The power and temperature-control box of an autosampler has a tray (floor, front and rear walls) that carries nearly everything. This part closes it and lifts off for wiring.

Datum: middle of the underside; x forward, y right.
- Tray: 94 mm deep and 1 mm thick. Front wall 107.8 mm high, rear wall 84. The top, both ends, at y ±122, and the gap above the rear wall are open.
- Tray's end tabs: M3 nuts at x ±28, z 10. Rear wall: M3 clearance holes at y ±113, z 77.
- A power supply inside reaches z 105.5.
- A 40 mm fan on the left end, centred at x 24, z 80; screws on a 32 mm square.
- An M4 earth stud on the right end at x -24, z 70, on bare metal 12 mm across.
- Mains voltage inside: no gap at the rear joint.
- 150 a year.

Top, two ends and a rear lip fold from one blank of 1 mm DC01, so there is nothing to weld and no tool to buy. It is powder-coated, with the earth stud's land masked.

At 109 mm high its top clears the supply by 2.5 mm. The ends run down to the underside, outside the tray's tabs, where two screws a side hold them.

The rear needs care because the tray's wall stops at 84 mm. The lip comes down 28 mm, inside that wall, and laps it by 3 mm, so no straight gap leads in between the two along their length. Two ears, 14.6 mm wide, reach lower at the lip's ends and carry clinch nuts for the rear screws. Without them the long joint could be pried open.

The rear corners need closing too. A lip that stops at y ±120, where its bend does, is 1 mm short of the ends' inner faces and leaves a straight slot 1 mm wide and about 23 mm high at each corner above the tray's wall. So the lip and its ears are widened to y ±120.6 from z 106.5 down. That still leaves the 0.4 mm that folding needs and a hole of about 1.5 mm where the bends meet, so after coating both are filled from inside with silicone sealant, down to the ears' lower edges, and wiped flush where the tray's wall slides.

The fan draws through nineteen 5 mm holes in rings, small enough to keep fingers out. The fan and the earth stud are all that is wired on the hood, so it lifts off on one lead and one strap.

The model, in CadQuery:

```python
"""Box hood. Top, both ends and the rear lip; a land of 12 round its earth stud is masked."""

import math
import cadquery as cq

REAR = (-1, 0, 0)
SIDES = (-1, 1)


def pair(half, middle=0):
    return middle - half, middle + half


CLEARANCE = {2.5: 2.9, 3: 3.4, 4: 4.5, 5: 5.5, 6: 6.6}
CLINCH_HOLE = 4.2  # M3 clinch nuts and standoffs
FAN_40 = dict(side=40, pitch=32)
BOX_HALF = (47, 122)
BOX_H = 109
BOX_T = 1
BOX_REAR_H, LIP_LAP, LIP_EAR = 84, 3, 14  # the tray's rear wall clears the brake's punch; a lip of the hood laps inside it and is screwed to it by two ears
HOOD_SCREW_X = pair(28)
HOOD_SCREW_Z = 10
BOX_FAN = (24, -BOX_HALF[1], 80)
HOOD_STUD = (-24, BOX_HALF[1], 70)


def block(xs, ys, zs):
    spans = [sorted(span) for span in (xs, ys, zs)]
    return cq.Workplane(origin=tuple(a for a, _ in spans)).box(*(b - a for a, b in spans), centered=False)


def fold(middle, out, width, height, t, r):
    """A flange down from a sheet's edge: middle lies on the outer face where the bend starts, and height counts from that face."""
    outer = r + t
    s = math.sqrt(0.5)
    normal = cq.Vector(out).cross(cq.Vector(0, 0, -1))
    return (
        cq.Workplane(cq.Plane(origin=middle, xDir=out, normal=normal))
        .moveTo(0, 0)
        .threePointArc((outer * s, outer - outer * s), (outer, outer))
        .lineTo(outer, height)
        .lineTo(r, height)
        .lineTo(r, outer)
        .threePointArc((r * s, outer - r * s), (0, t))
        .close()
        .extrude(width / 2, both=True)
    )


def fan_vent(middle, fan, t):
    """Rings of holes over a fan, and its four screw holes, in a wall that looks along -y."""
    side = fan["side"]
    rings = [(6.5 * ring, 6 * ring) for ring in range(1, side // 13 + 1)]
    spots = [(r * math.cos(k * math.tau / n), r * math.sin(k * math.tau / n)) for r, n in [(0, 1), *rings] for k in range(n) if r < side / 2 - 3]
    wall = cq.Workplane("XZ", origin=middle)
    vents = wall.pushPoints(spots).circle(5 / 2).extrude(-t)
    screws = wall.rarray(fan["pitch"], fan["pitch"], 2, 2).circle(CLEARANCE[3] / 2).extrude(-t)
    return vents.union(screws)


(deep, long), bend = BOX_HALF, 2 * BOX_T
start = BOX_T + bend - deep

hood = block((start, deep), pair(long - bend), (BOX_H - BOX_T, BOX_H))
hood = hood.union(fold((start, 0, BOX_H), REAR, 2 * (long - bend), BOX_H - BOX_REAR_H + LIP_LAP, BOX_T, BOX_T))
for side in SIDES:
    hood = hood.union(fold(((start + deep) / 2, side * (long - bend), BOX_H), (0, side, 0), deep - start, BOX_H, BOX_T, BOX_T))
    hood = hood.union(block(pair(deep), (side * (long - BOX_T), side * long), (0, BOX_H - bend - 0.5)))
    # each ear runs up the lip and widens it to 0.4 from the hood's end, for folding; the corner is sealed after coating
    hood = hood.union(
        block((start - bend, start - BOX_T), (side * (long - bend - LIP_EAR), side * (long - BOX_T - 0.4)), (BOX_REAR_H - LIP_EAR, BOX_H - bend - 0.5))
    )

# screw holes through both ends
hood = hood.cut(
    cq.Workplane("XZ")
    .pushPoints([(x, HOOD_SCREW_Z) for x in HOOD_SCREW_X])
    .circle(CLEARANCE[3] / 2)
    .extrude(long, both=True)
)
# clinch nuts in the lip's ears
hood = hood.cut(
    cq.Workplane("YZ", origin=(-deep, 0, 0))
    .pushPoints([(y, BOX_REAR_H - LIP_EAR / 2) for y in pair(long - 2 * BOX_T - LIP_EAR / 2)])
    .circle(CLINCH_HOLE / 2)
    .extrude(2 * BOX_T)
)
hood = hood.cut(fan_vent(BOX_FAN, FAN_40, BOX_T))
hood = hood.cut(cq.Workplane("XZ", origin=HOOD_STUD).circle(4 / 2).extrude(BOX_T))

result = hood
```
